Two of these plates, side by side, make the trailing arm of a tracked robot's rear road wheel.

All lengths run from the pivot's centre along the arm, which lies 17 degrees below horizontal at rest and rises almost level under the worst load.

- Pivot tube, 32 mm outside, at 0. Wheel hub tube, 48 mm outside, at 282 mm. Both are steel and are fixed for good.
- A damper's 10 mm bolt crosses at 150 mm, on the centre line.
- The plates' inner faces are 50 mm apart. Fixed frame plates stand 36 mm from the arm's mid-plane on each side.
- Flat steel webs, 70 mm long, join the pair at 75 and 215 mm.
- The track's lugs pass 54 mm from the wheel's centre.
- Worst load: 5.5 kN upward at the wheel, shared by both plates. Skid turns add about 0.7 kN sideways.
- Mud and stones. 160 a year.

The damper holds the arm 132 mm short of the wheel, so bending peaks there, with the arm almost level: 5,500 × 0.132 = 726 N·m, or 363 N·m a plate. An 8 × 40 mm section with a 10.5 mm hole has a modulus of about 2,095 mm³, which gives 173 MPa. S355 carries that with a factor of two, and it welds well.

At 8 mm thick, the outer faces run 3 mm from the frame plates. The plate is laser-cut flat, with no bends.

The bar widens to a 60 mm boss round the hub and a 44 mm boss round the pivot, leaving 5.8 mm of metal round each bore. Fillets of 20 mm soften the necks. The 60 mm boss stays well inside the lugs' path. The bores are 0.4 mm over their tubes, for easy assembly before welding.

The webs between the plates take the side load. There is also a 6 mm hole at 200 mm.

CAD program (build123d, mm):

```python
"""Rear arm plate."""

import math
from build123d import *

def polar(origin, length, angle):
    return (origin[0] + length * math.cos(math.radians(angle)), origin[1] + length * math.sin(math.radians(angle)))


def heading(a, b):
    return math.degrees(math.atan2(b[1] - a[1], b[0] - a[0]))


def local(origin, angle, point):
    """A point of the side view as seen from a piece that lies at origin, turned by angle."""
    return polar((0, 0), math.dist(origin, point), heading(origin, point) - angle)


def run_normal(a, b):
    """Angle of the outward normal of the straight run from wheel a to wheel b, each (centre, diameter)."""
    return heading(a[0], b[0]) + math.degrees(math.acos((a[1] - b[1]) / 2 / math.dist(a[0], b[0])))


CARCASS = 32
TREAD_H = 10
ROAD_D = 144
IDLER_D = 194
APPROACH_D = 104
ROAD_Z = TREAD_H + CARCASS + ROAD_D / 2
ROAD_WHEELS = [(y, ROAD_Z) for y in (-600, -325, -119, 137, 343, 648)]
IDLER = (-786, 340)
RAMP = run_normal((ROAD_WHEELS[0], ROAD_D), (IDLER, IDLER_D))
APPROACH = polar(polar(ROAD_WHEELS[0], 129, RAMP - 90), (ROAD_D - APPROACH_D) / 2, RAMP)
ARM_T = 8
ARM_W = 40
ARM_BOSS = 60
PIVOT_BOSS = 44
HUB_D = 48
PIVOT_TUBE_D = 32
CUT_PLAY = 0.4
ARM_REACH, PIVOT_Z = 188, 226
REAR_ARM_HOLE = (200, 6)  # from the pivot, across
PIVOTS = [(-757, 273), *((y - ARM_REACH, PIVOT_Z) for y, _ in ROAD_WHEELS[1:5]), (378, 196)]
ARM_KINDS = ["Front", "Middle", "Middle", "Middle", "Middle", "Rear"]
ARM_ANGLES = [heading(p, w) for p, w in zip(PIVOTS, ROAD_WHEELS)]
DAMPER_FEET = [polar(p, lever, a) for p, lever, a in zip(PIVOTS, (162, 116, 116, 116, 116, 150), ARM_ANGLES)]


def circles(points, d, mode=Mode.SUBTRACT):
    with Locations(*points):
        Circle(d / 2, mode=mode)


k = 5

hubs = [local(PIVOTS[k], ARM_ANGLES[k], p) for p in [ROAD_WHEELS[k]] + [APPROACH] * (k == 0)]
with BuildPart() as arm:
    with BuildSketch() as outline:
        with Locations((hubs[0][0] / 2, 0)):
            SlotCenterToCenter(hubs[0][0], ARM_W)
        circles(hubs, ARM_BOSS, Mode.ADD)
        Circle(PIVOT_BOSS / 2)
        fillet([v for v in outline.vertices() if v.X > 1 and abs(abs(v.Y) - ARM_W / 2) < 0.01], 20)
        circles(hubs, HUB_D + CUT_PLAY)
        Circle((PIVOT_TUBE_D + CUT_PLAY) / 2, mode=Mode.SUBTRACT)
        circles([local(PIVOTS[k], ARM_ANGLES[k], DAMPER_FEET[k])], 10.5)
        if ARM_KINDS[k] == "Rear":
            circles([(REAR_ARM_HOLE[0], 0)], REAR_ARM_HOLE[1])
    extrude(amount=ARM_T)

result = arm.part
```
